- One of four landing legs of a small quadcopter; it also covers the motor's wires where they cross it.
- Datum: underside of the arm, on its centre line; x points outward along the arm.
- The arm is 3 mm thick, with 2.4 mm holes at y = ±6.5 for screws from above.
- Three wires of 1.5 mm lie side by side, 4.7 mm wide in all, along the arm's underside and pass through the top of this part.
- The ground is 70 mm below the datum. The foot may stand up to 15 mm further out than the top.
- Landing: 43 N upward, with 20 N sideways along x.
- Must be replaceable on the field with a screwdriver.
- Grass, dust, dew; 12,000 needed yearly.

Sideways drag at the foot governs. Near the top the moment is about 20 × 60 + 43 × 8 = 1,540 N·mm. A channel 9 mm deep and 7.4 mm wide with 1.3 mm walls has a section modulus of about 43 mm³, so it sees 36 MPa, which glass-filled nylon bears.

The channel opens toward the body. Cross ribs divide it into five pockets, which stops the thin flanks from folding. It narrows downward as the moment falls, to 4.4 x 5.5 mm at the foot, and leans outward so that the feet stand wider.

At the top, two bosses flank the channel with 1.85 mm pilot holes for tapping screws, blended into the flanks. A notch 5.4 x 1.9 mm between them passes the wires. The mould's core forms the pockets, and one slide from above forms seat, notch and holes.

The part in build123d (millimetres):

```python
"""Leg."""

import math
from build123d import *

DECK = 70
LEG_SCREW_Y = 6.5
TAPPER_PILOT = 1.8
LEG_ROWS = [(0, -4.5, 4.5, 7.6), (-7.5, -4.2, 4.9, 7.4), (-62, 4.6, 10.2, 5.8), (-DECK, 6.4, 10.8, 5.5)]
LEG_STEP, LEG_BOSS_D, LEG_WALL, LEG_BLEND = 0.9, 5.4, 1.3, 1.8
LEG_POCKETS = [(-3.4, -16), (-17.2, -31), (-32.2, -46), (-47.2, -60.8), (-63, -68.6)]
LEG_NOTCH_W, LEG_NOTCH_H = 5.4, 1.9
CORNER_R = 0.7
DRAFT = 1


def peg(d, z0, z1, draft=DRAFT):
    """A round boss or core pin: d across at z0, tapering toward z1."""
    tip = d / 2 - abs(z1 - z0) * math.tan(math.radians(draft))
    return Solid.make_cone(d / 2, tip, abs(z1 - z0), Plane((0, 0, z0), z_dir=(0, 0, z1 - z0)))


def block(x, y, z0, z1, draft=DRAFT):
    """A rib or pocket between x[0], x[1] and y[0], y[1] at z0, tapering toward z1."""
    e = abs(z1 - z0) * math.tan(math.radians(draft))
    ring = lambda z, e: Wire.make_polygon([(x[0] + e, y[0] + e, z), (x[1] - e, y[0] + e, z), (x[1] - e, y[1] - e, z), (x[0] + e, y[1] - e, z)])
    return Solid.make_loft([ring(z0, 0), ring(z1, e)], ruled=True)


def span(width):
    return -width / 2, width / 2


def leg_row(z):
    """Inner x, outer x and width of the leg at height z."""
    a, b = next((a, b) for a, b in zip(LEG_ROWS, LEG_ROWS[1:]) if z >= b[0])
    return [p + (q - p) * (z - a[0]) / (b[0] - a[0]) for p, q in zip(a[1:], b[1:])]


def leg_section(z, inner, outer, width):
    """Widest at the mould's parting, half way between the inner and the outer face."""
    middle = sum(leg_row(z)[:2]) / 2 if z < LEG_ROWS[1][0] else 0
    lean, y = 0.12, width / 2
    return Face(Wire.make_polygon([(inner, lean - y, z), (middle, -y, z), (outer, lean - y, z), (outer, y - lean, z), (middle, y, z), (inner, y - lean, z)]))


def leg_pockets():
    def section(z, lean):
        inner, outer, width = leg_row(z)
        y = width / 2 - LEG_WALL
        return Wire.make_polygon([(inner - 1, -y - 0.1, z + lean), (outer - LEG_WALL, 0.1 - y, z), (outer - LEG_WALL, y - 0.1, z), (inner - 1, y + 0.1, z + lean)])
    pockets = [Solid.make_loft([section(top, 0.12), section(bottom, -0.12)], ruled=True) for top, bottom in LEG_POCKETS]
    return [pocket.fillet(CORNER_R, pocket.edges() - pocket.faces().sort_by(Axis.X)[0].edges()) for pocket in pockets]


def leg_top_cuts():
    """The notch for the motor wires and the two screw holes."""
    return [block((-8, 8), span(LEG_NOTCH_W), 0, -LEG_NOTCH_H), *[Pos(0, y) * peg(TAPPER_PILOT + 0.05, 0, LEG_ROWS[1][0], 0.5) for y in (-LEG_SCREW_Y, LEG_SCREW_Y)]]


def leg_outside():
    z, inner, outer, width = LEG_ROWS[2]
    with BuildPart(mode=Mode.PRIVATE) as leg:
        loft([leg_section(*row) for row in LEG_ROWS[:3]], ruled=True)
        loft([leg_section(z, inner + LEG_STEP, outer, width), leg_section(*LEG_ROWS[3])], ruled=True)
        with BuildSketch():
            SlotCenterToCenter(2 * LEG_SCREW_Y, LEG_BOSS_D, rotation=90)
        extrude(amount=LEG_ROWS[1][0])
        with BuildSketch(Plane.YZ):  # blends from the flanks into the bosses
            top, flank = LEG_ROWS[1][0], LEG_ROWS[1][3] / 2 - 0.2
            with Locations((0, top)):
                Rectangle(2 * (flank + LEG_BLEND), LEG_BLEND, align=(Align.CENTER, Align.MAX))
            with Locations((0, top - LEG_BLEND)), GridLocations(2 * (flank + LEG_BLEND), 0, 2, 1):
                Circle(LEG_BLEND, mode=Mode.SUBTRACT)
        extrude(amount=LEG_BOSS_D / 2, both=True)
    return leg.part


with BuildPart() as leg:
    add(leg_outside())
    add(leg_pockets(), mode=Mode.SUBTRACT)
    add(leg_top_cuts(), mode=Mode.SUBTRACT)

result = leg.part
```
